- The half of a toy robot's right shin that faces the other leg. It carries the knee and ends in the boot.
- Datum: knee axis; x rearward, y up, z toward the other leg. It meets the outer half on z = 0.0875 y. Two 5 mm bosses of that half, at (0, 0) and (−13, −16.5), enter this one by 1.2 mm and take 2.6 × 8 mm screws from this side.
- Thigh: its cheek lies from z = 13.7 to 16.5 with a 9.3 mm hole on the axis. Its rounded end is 14.4 mm wide just below the axis and reaches 7.3 mm below it. It swings ±10° and should bear on the shin just beyond.
- Link: a 3 mm pin at x = 10.7, y = 0, ending at z = 16.3; the link fills z = 3.7 to 10.7. Force 170 N, shared by both halves.
- Boot: a 1.5 mm wall under y = −57, open from x = −12.2 to 17.2 and out to z = 8.5. The shin must not turn or pull out.
- A two-core motor lead passes down inside.
- 100,000 a year.

The thigh has to turn on something that needs no separate bearing, so the half carries a 9.15 mm journal, 3.6 mm long, that fills the thigh's hole. A screw goes in through a well in its middle; the head bears 2.8 mm from the seam and ties the two halves together right at the knee.

Below the axis the room for the thigh narrows to follow its rounded end, which keeps wall on the shin's flank. A 1.1 mm shelf in front, 4.2 mm below the axis, stops a knee forced one way; the knee's top rim behind stops it the other way.

The link's pin sits in a boss tied to the rear wall by a rib. Half of 170 N over 3 × 5.4 mm is 5 MPa.

At the foot a neck fills the boot's opening, and a flange 2.5 mm wider lies under the boot's wall. Closing the boot traps it.

All this is one ABS injection moulding with 1.5 mm walls. The mould parts on the same slope as the seam. The calf is hollow and passes the lead.

The model, in CadQuery:

```python
"""Right shin inner."""

import math
import cadquery as cq

WALL = 1.5  # shells of head, torso and limbs
DRAFT = 2.5  # outer walls at the parting, degrees
WEB, RIB, RIB_DRAFT = 0.9, 1.1, 0.6
KNEE_Z, THIGH, HIP_X, BOOT_X = 100, 53, 31.5, 43.7
SPLAY = 0.0875  # the legs' seams lean out by 5 degrees
BOOT_TOP = 43
KNEE_X = HIP_X + SPLAY * THIGH
CLEAR, BOSS, WELL, TUBE = 2.8, 5.2, 5.3, 7.5
SPIGOT, SEAT = 1.2, 2.8  # the boss enters its mate so far; the head bears so far from the parting
KNEE_SHELF = -4.2
LINK_X = 10.7
ROD_D = 3
LINK_PLANE = 28.9
LINK_T = 7
KNEE_PIN_END = 16.3
SHIN_ROWS = [(-8.3, -19, 18, 17), (-15.5, -21.2, 21.3, 20.2), (-28, -22.6, 24.5, 23.6), (-44, -22.3, 25.5, 25.3), (BOOT_TOP - KNEE_Z, -20.8, 24.8, 24.4)]
KNEE_TUB = [(8, [(-29, 0), (-28.4, 11.5), (-12, 19.9), (16, 19), (17.2, 0)]), (-6.5, [(-25.4, 0), (-24.8, 9.3), (-10.5, 19.4), (15.5, 18.4), (16.7, 0)]),
            (-16.5, [(-22.2, 0), (-21.6, 6), (-7, 13), (12, 12), (13, 0)])]
KNEE_TOP = ((0, 4.4, 0), (0.05, 1, 0.02))
GUARD = [(13, [(-27.8, 0), (-27.2, 7.3), (-24.8, 8), (-24.4, 0)]), (6.3, [(-30.6, 0), (-29.8, 11), (-26.8, 12.4), (-26.3, 0)]),
         (-17, [(-23.6, 0), (-23, 6.2), (-20.6, 7), (-20.2, 0)])]
GUARD_RIB = [(11, [(-29.8, 0), (-29.4, 3.6), (-27.4, 4.6), (-27, 0)]), (6.6, [(-32, 0), (-31.5, 5.4), (-29, 6.5), (-28.6, 0)]),
             (-12, [(-26.2, 0), (-25.9, 2.2), (-24, 3), (-23.6, 0)])]
KNEE_DISC = [(0, -3), (12.4, -3), (12, 20.3), (10.4, 20.7), (9.8, 20.3), (7, 21.6), (5.2, 21.7), (5, 22.2), (0, 22.4)]  # radius, height
KNEE_GAP, KNEE_JOURNAL = 16.7, 9.2  # half the room for the thigh, and its bearing
KNEE_ROOM = [(13.5, 14), (13.5, 0), (5, -7.8)]  # half of that room's outline: it narrows under the knee disc, where the shin's flank falls in
SHIN_SCREWS = [(0, 0, None), (-13, -16.5, 180)]  # x, y, direction of the tying rib
ANKLE_NECK = (-12, 17, 16)  # the shin's foot, trapped in the boot: front, rear, half width


def both(side):
    """An outline that is symmetric about x = 0, from its right side."""
    return [*side, *((-x, y) for x, y in reversed(side) if x)]


def oval(u0, u1, depth, full=2.7):
    """Half of a full oval that stands on the parting from u0 to u1."""
    turns = [math.radians(a) for a in (14, 42, 70, 90, 110, 138, 166)]
    return [(u1, 0), *(((u0 + u1) / 2 + (u1 - u0) / 2 * math.copysign(abs(math.cos(t)) ** (2 / full), math.cos(t)), depth * math.sin(t) ** (2 / full)) for t in turns), (u0, 0)]


def normals(points):
    """The inward normal of each side of a closed outline."""
    sides = list(zip(points, [*points[1:], points[0]]))
    way = math.copysign(1, sum(a[0] * b[1] - b[0] * a[1] for a, b in sides))
    return [(way * (a[1] - b[1]) / math.dist(a, b), way * (b[0] - a[0]) / math.dist(a, b)) for a, b in sides]


def inset(points, gap):
    """A closed outline with its sides moved inward, all by one gap or each by its own."""
    ways, gaps, out = normals(points), gap if isinstance(gap, list) else [gap] * len(points), []
    for i, (u, v) in enumerate(points):
        a, b = cq.Vector(*ways[i]), cq.Vector(*ways[i - 1])
        mean, skew = (a + b) * 0.5, (a - b) * 0.5
        move = mean * ((gaps[i] + gaps[i - 1]) / 2 / mean.dot(mean)) + skew * ((gaps[i] - gaps[i - 1]) / 2 / (skew.dot(skew) + 0.02))
        out.append((u + move.x, v + move.y))
    return out


def outline(points, corners=None, rise=None):
    """A closed wire: straight between neighbouring corners, curved through the points between. rise: the way in which curves leave the first and the last point."""
    points, count = [cq.Vector(p) for p in points], len(points)
    corners, edges = list(range(count)) if corners is None else sorted(c % count for c in corners), []
    for a, b in zip(corners, [*corners[1:], corners[0] + count]):
        run = [points[i % count] for i in range(a, b + 1)]
        if len(run) == 2:
            edges.append(cq.Edge.makeLine(*run))
            continue
        start = rise[0] * (run[1] - run[0]).Length if rise and a == 0 else (run[1] * 4 - run[0] * 3 - run[2]) * 0.5
        end = rise[1] * -(run[-1] - run[-2]).Length if rise and b == count - 1 else (run[-1] * 3 - run[-2] * 4 + run[-3]) * 0.5
        edges.append(cq.Edge.makeSpline(run, tangents=[start, end], parameters=list(range(len(run))), scale=False))
    return cq.Wire.assembleEdges(edges)


def hull(rows, wall=0.0, corners=None, ruled=False, open_ends=(), end_draft=DRAFT):
    """A loft through rows of (y, outline). The outlines stand on the leaning parting and the ends take draft.
    With wall it is the room inside and runs on past the parting and the open ends."""
    places, shapes, way = [h for h, _ in rows], [list(p) for _, p in rows], math.copysign(1, rows[-1][0] - rows[0][0])
    slope, last = math.tan(math.radians(DRAFT)), len(rows) - 1
    if wall:
        for k, (_, points) in enumerate(rows):
            (h0, p0), (h1, p1), count = rows[max(k - 1, 0)], rows[min(k + 1, last)], len(points)
            drift = [sum(n[c] * (p1[j][c] - p0[j][c]) for c in (0, 1) for j in (i, (i + 1) % count)) / 2 / (h1 - h0) for i, n in enumerate(normals(points))]
            gaps = [wall * math.hypot(1, d) for d in drift]
            shapes[k] = inset(points, [*gaps[:-1], 0])
            for i in (0, -1):
                shapes[k][i] = (shapes[k][i][0], -1.0)
        for k, near, inward in ((0, 1, way), (last, last - 1, -way)):
            step = -1.0 if k in open_ends else wall
            share = step / abs(places[near] - places[k])
            shapes[k] = [(a[0] + (b[0] - a[0]) * share, a[1] + (b[1] - a[1]) * share) for a, b in zip(shapes[k], shapes[near])]
            places[k] += inward * step
    wires = []
    for k, (h, points) in enumerate(zip(places, shapes)):
        tilt = way * math.tan(math.radians(end_draft)) * ((k == 0) - (k == last))

        def spot(u, v, h=h, tilt=tilt):
            y = h + tilt * v
            return cq.Vector(u, y, v + SPLAY * y)

        toward = math.copysign(slope, points[-1][0] - points[0][0])
        wires.append(outline([spot(*p) for p in points], corners, [spot(s * toward, 1) - spot(0, 0) for s in (1, -1)]))
    return cq.Solid.makeLoft(wires, ruled)


def trim(shape, point, normal, wall=0.0):
    """The shape less all that lies beyond a facet (a point, the outward normal), which wall moves inward."""
    normal = cq.Vector(*normal).normalized()
    return shape.cut(cq.Solid.makeCylinder(100, 100, cq.Vector(*point) - normal * wall, normal))


def pad(points, z0, z1, draft=1.0, at=None):
    """A prism that narrows toward +z by draft (widens, if negative), with its outline true at z = at."""
    at = z0 if at is None else at
    return cq.Solid.makeLoft([outline([(*p, z) for p in inset(points, (z - at) * math.tan(math.radians(draft)))]) for z in (z0, z1)], True)


def box(x0, x1, y0, y1):
    """The outline of a rectangle."""
    return [(x0, y0), (x1, y0), (x1, y1), (x0, y1)]


def rib(x0, x1, y0, y1, tip=-3.0, root=42.0):
    """A rib that stands from a shell's wall toward the parting."""
    return pad(box(x0, x1, y0, y1), tip, root, -RIB_DRAFT, max(tip, 0))


def post(x, y, d, z0, z1, draft=0.0):
    """A round post or pin of diameter d at z0 that narrows toward z1 by draft (widens, if negative)."""
    height, base, way = abs(z1 - z0), cq.Vector(x, y, z0), cq.Vector(0, 0, math.copysign(1, z1 - z0))
    if not draft:
        return cq.Solid.makeCylinder(d / 2, height, base, way)
    return cq.Solid.makeCone(d / 2, d / 2 - height * math.tan(math.radians(draft)), height, base, way)


def shin(wall=0.0):
    """The calf and the tub under the knee, or the room inside them."""
    calf = hull([(y, oval(*size, 2.5)) for y, *size in SHIN_ROWS], wall, (0, -1), end_draft=0.7)
    tub = trim(hull(KNEE_TUB, wall, ruled=True, open_ends=[0]), *KNEE_TOP, -2 * wall)
    return cq.Workplane(obj=calf).union(tub)


x0, x1, half = ANKLE_NECK
foot, side = BOOT_TOP - KNEE_Z, half - (BOOT_X - KNEE_X)
tip = KNEE_X - LINK_PLANE + LINK_T / 2 + 0.15  # of the boss that holds the link's pin
parting = ((0, 0, 0), (0, SPLAY, -1))

disc = cq.Workplane("XZ").polyline(KNEE_DISC).close().revolve(360, (0, 0, 0), (0, 1, 0)).val()
neck = pad(box(x0, x1, foot - 3, foot + 1), -8, side, RIB_DRAFT, side).fuse(
    pad(box(x0 - 2.5, x1 + 2.5, foot - 3.7, foot - WALL - 0.35), -8, side + 2.5, RIB_DRAFT, side)
)
skin = (
    shin()
    .union(hull(GUARD, ruled=True))
    .union(hull(GUARD_RIB, ruled=True))
    .union(trim(disc, *parting))
    .union(trim(neck, *parting))
)

guard_room = [(y, [*points[:2], *((x + 5, z) for x, z in points[2:])]) for y, points in GUARD[1:]]
hollow = (
    shin(WALL)
    .union(hull(guard_room, WALL, ruled=True))  # the wall follows the knee guard
    .union(pad(both(KNEE_ROOM), -3, KNEE_GAP, RIB_DRAFT, KNEE_GAP))
    .cut(rib(-28, -14.5, KNEE_SHELF - RIB, KNEE_SHELF))
    .union(pad(box(x0 + WALL, x1 - WALL, foot - 6, foot + 4), -9, side - WALL, 1, side))
    .union(trim(post(0, 0, 20.6, KNEE_GAP - 1, 18.8, 2), (0, -7.6, KNEE_GAP), (0, -1, 0.03)))
    .cut(post(0, 0, KNEE_JOURNAL - 0.05, KNEE_GAP - 3.6, 25, -RIB_DRAFT))
    .cut(post(0, 0, KNEE_JOURNAL + 1.6, KNEE_GAP, 25, -2))
    .cut(post(LINK_X, 0, 5.4, tip, 25, -RIB_DRAFT))
    .cut(rib(LINK_X, 20, -RIB / 2, RIB / 2, tip))
    .union(post(LINK_X, 0, ROD_D + 0.04, KNEE_PIN_END + 0.2, tip - 0.5, -RIB_DRAFT))
    .union(post(LINK_X, 0, 1.9, KNEE_PIN_END, tip, -RIB_DRAFT))
)

# screwed joints: wells for the heads, and tubes that the other half's bosses enter
for x, y, _ in SHIN_SCREWS:
    z = SPLAY * y
    skin = skin.cut(post(x, y, WELL, z + SEAT, 45, -0.8))
    hollow = hollow.cut(post(x, y, TUBE, z - 3, 45, -RIB_DRAFT))
for x, y, tie in SHIN_SCREWS:
    if tie is not None:
        web = rib(0, 10, -WEB / 2, WEB / 2, -6)
        hollow = hollow.cut(web.rotate(cq.Vector(0, 0, 0), cq.Vector(0, 0, 1), tie).translate(cq.Vector(x, y, 0)))
for x, y, _ in SHIN_SCREWS:
    z = SPLAY * y
    hollow = hollow.union(post(x, y, BOSS, z + SPIGOT, z - 2, -3)).union(post(x, y, CLEAR, z - 2, z + SEAT + 0.5))

result = skin.cut(hollow)
```
